A crawler's drive motor sits in a round, sealed can. The cap closes the rear end and also carries and cools the motor's electronic drive. Datum: the can's rear face, on its axis.

- Can: aluminium, 140 mm outside; its mouth is 122 mm across for 14 mm, then 120 mm. Six M4 threads, 12 mm deep, on a 131 mm circle.
- Electronic drive: 64 x 56 x 20 mm, fixed flat by two M3 screws 74 mm apart, through 3 mm ears. It needs a good path for its heat into the sea.
- The motor ends 60 mm inside the can.
- A battery stands 18.5 mm behind the datum; screw heads must clear it.
- Outside pressure 1 MPa.
- Opened for service; 24 a year.

Heat and pressure both ask for a solid metal plate. At 1 MPa a 10 mm disc supported on the 122 mm mouth sees 1.24 x 61² / 10² = 46 MPa, low for 6061-T6. With 4 mm screw heads it takes 14 of the 18.5 mm.

The electronic drive screws straight to the inner face, so its heat crosses only the plate. The M3 holes end blind: with the drill's run-out they go 7 mm deep and leave 3 mm, so no screw opens a leak.

A 12 mm spigot of 121.9 mm enters the can. Its O-ring seals on the bore, so the joint doesn't depend on how hard the screws are tightened. The spigot is hollowed to 108 mm, which gives the drive its room and leaves 5 mm of metal under the groove.

A plain cap would leave nothing to draw it out by for service: its rim is flush with the can, and the O-ring grips the bore. So two M4 threads run right through the rim, opposite each other on the 131 mm circle and midway between screw holes. With the battery out, M4 x 20 screws in them press on the can's end face, outside the seal, and push the cap 10 mm off; the O-ring, less than 7 mm deep, is free by then. Between services, M4 x 8 screws keep sand out of these threads and end 2 mm short of the can.

The cap is turned, drilled and hard anodised.

The part in CadQuery (millimetres):

```python
"""Can cap. Its origin is the middle of its outer face, 10 mm behind the datum; z runs into the can."""

import cadquery as cq

THREAD_PITCH = {3: 0.5}
TAP_RUNOUT = 2  # pitches of drilled hole under a blind thread
LEAD_IN = 1

GROOVE_W = 3.3
CAN_D = 140
CAN_SEAT = 122
CAN_GROOVE = 118
CAN_SCREW_R = 65.5
SPIGOT_L = 12
SPIGOT_PLAY = 0.1
SPIGOT_GROOVE = 5
CAP_T = 10
CAP_HOLLOW_D = 108
EAR_L = 10
SERVO_DRIVE_L = 64


def top(z):
    return cq.Workplane("XY", origin=(0, 0, z))


def ears(length, x=0, y=0):
    return [(x + side * (length + EAR_L) / 2, y) for side in (-1, 1)]


def can_spigot(z):
    """The plug that enters a can, with the groove of its O-ring."""
    d = CAN_SEAT - SPIGOT_PLAY
    groove = (
        top(z + SPIGOT_GROOVE - GROOVE_W / 2)
        .circle(d / 2 + 1)
        .circle(CAN_GROOVE / 2)
        .extrude(GROOVE_W)
    )
    return top(z).circle(d / 2).extrude(SPIGOT_L).faces(">Z").edges().chamfer(LEAD_IN).cut(groove)


def cap_blank():
    plate = top(0).circle(CAN_D / 2).extrude(CAP_T).faces("<Z").edges().chamfer(LEAD_IN)
    return plate.union(can_spigot(CAP_T))


cap = cap_blank().cut(top(CAP_T).circle(CAP_HOLLOW_D / 2).extrude(SPIGOT_L))

# can screws
cap = cap.copyWorkplane(top(CAP_T)).polarArray(CAN_SCREW_R, 30, 360, 6).hole(4.5, CAP_T)

# blind M3 threads for the drive
pitch = THREAD_PITCH[3]
cap = cap.copyWorkplane(top(CAP_T)).pushPoints(ears(SERVO_DRIVE_L)).hole(3, 6)
cap = cap.copyWorkplane(top(CAP_T)).pushPoints(ears(SERVO_DRIVE_L)).hole(3 - pitch, 6 + TAP_RUNOUT * pitch)

# outside the seal; M4 x 20 screws in them push the cap off
cap = cap.copyWorkplane(top(CAP_T)).pushPoints([(CAN_SCREW_R, 0), (-CAN_SCREW_R, 0)]).hole(4, CAP_T)

result = cap
```
